Two hundred thousand times a year, a low beach chair needs a frame that holds its cloth back, folds forward between the armrests and serves as the carrying handle. Measured down each side from the armrest pivot (6 mm pin), a 4.8 mm pin for the folding links lies at 102 mm and the side ends at 117.6 mm, cut square for a push-in foot; the sides stand 442 mm apart between centres, the armrests' inner faces are 476 mm apart, and each pin's washers leave 19.05 mm for the frame. The cloth has closed sleeves that go on from below and covers 8 to 308 mm above the pivot, where the sitter leans with 250 N at mid-height; salt water and sun are normal.

I make this an upside-down U: two straight sides joined by a top bar, with both lower ends open for the sleeves and the feet. The bar's centre line is 348 mm above the armrest pivot, which leaves 30 mm between cloth and bar for the fingers. The fitted cloth holds the sides parallel, but a frame bent to that shape would not keep the cloth taut. Each bend is therefore left 1° open, at 89°, so that the free sides stand out about 8 mm each at their lower ends and the sleeves draw them in. The pin holes are square to each side, so they line up once the cloth is on.

The material is S355 tube, 19.05 x 0.9 mm, with two bends of 50 mm radius, pierced and powder coated. Leaning back bends each side at the pivot with 125 N × 158 mm = 19.8 N·m, or 89 MPa on 222 mm³. The pin holes run crosswise, near the neutral axis for this bending, so they cost little strength. The cloth's inward pull adds to it; I estimate 195 MPa in all, to be tested, against 355 MPa yield. A 1.2 mm wall would add 0.17 kg to a part that is carried by hand.

Holes of 6.4 and 5.2 mm leave 0.4 mm for coating and play.

CAD program (CadQuery, mm):

```python
"""Back frame as bent, before the cloth draws its sides parallel. It is drawn from the top bar down: the origin is the middle of the bar's centre line, and the armrest pivot lies 348 down each side."""

from math import cos, radians, sin, tan
import cadquery as cq

TUBE_D = 19.05
TUBE_R = TUBE_D / 2
BACK_WALL = 0.9
BEND_R = 50
TOE_OUT = 1  # degrees that each bend is left open; the cloth draws the sides parallel and stays taut
LEG_ANGLE = 50.5
LEG = 209
LEG_PIVOT = 160
ARM_ANGLE = 6.5
ARM_PIVOT = 339
FRAME_X = 221  # centre line of each side, from the middle of the chair, when the cloth is on
RAIL_ANGLE = 8.5
BACK_LEAN = 19.5
BACK_PIVOT = 348
LINK_PIVOT = BACK_PIVOT + 102
LONG_D = 6
SHORT_D = 4.8
PIVOT_PLAY = 0.4  # powder and zinc take about 0.16 of it
LONG_HOLE, SHORT_HOLE = LONG_D + PIVOT_PLAY, SHORT_D + PIVOT_PLAY
STOP_RIM = 3  # nylon of the foot, between the side's cut end and the seat rail on which it stands


def step(point, length, angle):
    """The point (y, z) that lies length away, at an angle above the rearward level."""
    return point[0] + length * cos(radians(angle)), point[1] + length * sin(radians(angle))


BACK_ANGLE = 90 - BACK_LEAN
FRONT_FOOT = (0, TUBE_R)
A = step(FRONT_FOOT, LEG_PIVOT, LEG_ANGLE)
B = step(step(FRONT_FOOT, LEG, LEG_ANGLE), ARM_PIVOT, ARM_ANGLE)
TOP = step(B, BACK_PIVOT, BACK_ANGLE)
TOP_OVER_RAIL = (TOP[0] - A[0]) * sin(radians(RAIL_ANGLE)) + (TOP[1] - A[1]) * cos(radians(RAIL_ANGLE))
STOP_TILT = BACK_LEAN - RAIL_ANGLE
STOP_SLOPE = tan(radians(STOP_TILT))
UPRIGHT = (TOP_OVER_RAIL - TUBE_R) / cos(radians(STOP_TILT)) - STOP_RIM - TUBE_R * STOP_SLOPE
BACK_SHAPE = dict(half_width=FRAME_X, wall=BACK_WALL, leg=UPRIGHT, holes=[((BACK_PIVOT, 0), LONG_HOLE), ((LINK_PIVOT, 0), SHORT_HOLE)])


def bent_frame(half_width, wall, leg, holes):
    """A U of tube: its bar on the x axis, its legs standing out from y by TOE_OUT."""
    out, down = sin(radians(TOE_OUT)), cos(radians(TOE_OUT))  # the way that each leg runs
    corner = BEND_R * tan(radians(90 - TOE_OUT) / 2)  # from the crossing of the centre lines to each end of the bend
    path = (
        cq.Workplane("XY")
        .moveTo(-half_width - leg * out, leg * down)
        .lineTo(-half_width - corner * out, corner * down)
        .tangentArcPoint((corner + corner * out, -corner * down))
        .lineTo(half_width - corner, 0)
        .tangentArcPoint((corner + corner * out, corner * down))
        .lineTo(half_width + leg * out, leg * down)
    )
    leg_end = cq.Plane(origin=(-half_width - leg * out, leg * down, 0), xDir=(down, out, 0), normal=(out, -down, 0))
    frame = (
        cq.Workplane(leg_end)
        .circle(TUBE_R)
        .circle(TUBE_R - wall)
        .sweep(path)
    )
    for side in (-1, 1):  # holes square to each leg, so that they line up when the legs are drawn parallel
        across = cq.Plane(origin=(side * half_width, 0, 0), xDir=(side * out, down, 0), normal=(down, -side * out, 0))
        for place, size in holes:
            frame = frame.cut(
                cq.Workplane(across).moveTo(*place).circle(size / 2).extrude(TUBE_D, both=True)
            )
    return frame


result = bent_frame(**BACK_SHAPE)
```
